- Fills the gap between a lamp arm's link and the steel side plate of its joint, and is the face on which the joint turns.
- Gap: 3.5 mm. Pivot: 5 mm pin.
- The plates may already be in place, so the spacer has to slide in from the side.
- Neighbouring trim leaves a circle of 13 mm round the pivot.
- Load: most joints are only riveted, but at the tightest one springs squeeze the spacer with 1,420 N, all the time. There it must turn with steady friction, without grease, and not creep thin.
- Indoors, for years without adjustment.
- 16 per lamp, so 320,000 a year.

Constant squeeze and dry turning point to glass-filled nylon: it slides on coated steel without grease, and the glass limits creep. It is moulded, which suits so many small equal parts.

The diameter is about 12 mm, close to what the 13 mm circle allows, because area keeps the pressure down. On the smaller face, inside its chamfer, 1,420 N over about 75 mm² is 19 MPa.

The height is 3.45 mm. That leaves 0.05 mm in the 3.5 mm gap, so the spacer goes in freely and a riveted joint has hardly any side play. A 0.4 mm chamfer on the plate's side leads it in between the plates. The bore is 5.2 mm, and the rim has 1 degree of draft.

CAD program (CadQuery, mm):

```python
"""Spacer."""

from math import radians, tan
import cadquery as cq

LINK = 14
BOLT_HOLE = 5.2
SPACER_D = 12
INSIDE = 10.5  # from the middle to the side plates

height = INSIDE - LINK / 2 - 0.05
tip_r = (SPACER_D - 0.1) / 2
root_r = tip_r + height * tan(radians(1))

spacer = (
    cq.Workplane("XZ")
    .polyline([(0, 0), (root_r, 0), (tip_r, height), (0, height)])
    .close()
    .revolve(360, (0, 0), (0, 1))
    .edges(">Z")
    .chamfer(0.4)  # leads it in between the side plates
    .faces(">Z")
    .workplane(origin=(0, 0, height))
    .hole(BOLT_HOLE)
)

result = spacer
```
